A test rover's rear beam is a box, 100 mm deep, made of two flat 2 mm aluminium skins. This part closes it along the top, and the same part closes it along the bottom.

Measured from the beam's middle:
- The skins reach 431 mm each way and stand 35 mm apart. They can be drilled to suit.
- Blocks fill the ends of the beam, so only 20 mm of depth is free along each edge.
- On top stand two posts for the steering actuators, each with two M6 screws, at 282.4 and 300.4 mm either side. Inside, each has a backing plate 26 mm wide.
- Wheel pull twists each half of the beam with up to 182 N m.
- Sand that gets in must get out.
- Four a year.

Twist decides this part. A closed box carries it as shear round the wall: 182,000 N mm / (2 × 37 × 98 mm²) = 25 N/mm. All of that must cross from channel to skin.

With rivets every 25 mm, each takes 25 × 25 = 625 N, or 88 MPa in a 3 mm rivet. Thirty-five holes in each leg, 8 mm from the back, give that pitch and end 6 mm from the cut.

Stock channel in 6063-T6, sawn to 862 mm and drilled, needs no folding. It is 35 mm wide to fill the gap between the skins, and 15 mm high to stay clear of the end blocks. With 2 mm walls it leaves 31 mm inside for the backing plates.

Top and bottom are the same piece. The post holes that the bottom one does not need let the sand fall out.

The model, in FreeCAD:

```python
"""Rear channel, drawn as it lies along the bottom: back on z = 0, legs up. Along the top it is turned over.

x runs along the beam from its middle.
"""

import math
import FreeCAD as App
import Part
from FreeCAD import Vector

FRONT_X = -570
MIDDLE_X = 0
STEER_Y = 580  # steering axes from the middle
ARM_REACH = 120  # steering axis to the middle of the beam's end block
BEAM_Y = STEER_Y - ARM_REACH
SIDE_HALF, REAR_HALF = (MIDDLE_X - FRONT_X) / 2, BEAM_Y  # pivot to end block
CLEAR = {3: 3.4, 4: 4.5, 5: 5.5, 6: 6.6}  # ISO 273 medium
MODULE = 1.5
TEETH = 50
PITCH_R = MODULE * TEETH / 2
RACK_BACK = 7.5
LUG_REACH = 276
POST_HOLE = SIDE_HALF - LUG_REACH
REAR_OFFSET = PITCH_R + RACK_BACK  # the rear racks mesh without an idler
REAR_POST = STEER_Y - math.hypot(REAR_OFFSET, LUG_REACH) - POST_HOLE
BEAM_H = 100
BEAM_CORE = 35
BEAM_SHORT = 29
CHANNEL_H = 15
CHANNEL_T = 2
RIVET_PITCH = 25
RIVET_Z = 42
BEAM_RIVET_HOLE = 3.1
UP = Vector(0, 0, 1)
RIGHT = Vector(0, 1, 0)


def rods(points, way, d, length):
    return [Part.makeCylinder(d / 2, length, Vector(*p), way) for p in points]


def block(x, y, z):
    """A block between two x, two y and two z."""
    return Part.makeBox(x[1] - x[0], y[1] - y[0], z[1] - z[0], Vector(x[0], y[0], z[0]))


def rivet_row(half):
    count = int(2 * (half - BEAM_SHORT - 5) // RIVET_PITCH)
    return [(k - count / 2) * RIVET_PITCH for k in range(count + 1)]


half = REAR_HALF
posts = (-REAR_POST, REAR_POST)

channel = block((BEAM_SHORT - half, half - BEAM_SHORT), (-BEAM_CORE / 2, BEAM_CORE / 2), (0, CHANNEL_H))
channel = channel.cut(block((-half, half), (CHANNEL_T - BEAM_CORE / 2, BEAM_CORE / 2 - CHANNEL_T), (CHANNEL_T, CHANNEL_H)))
channel = channel.cut(rods([(x, -BEAM_CORE / 2, BEAM_H / 2 - RIVET_Z) for x in rivet_row(half)], RIGHT, BEAM_RIVET_HOLE, BEAM_CORE))
channel = channel.cut(rods([(x + s * POST_HOLE, 0, 0) for x in posts for s in (-1, 1)], UP, CLEAR[6], CHANNEL_T))

result = channel
Part.show(result)
```
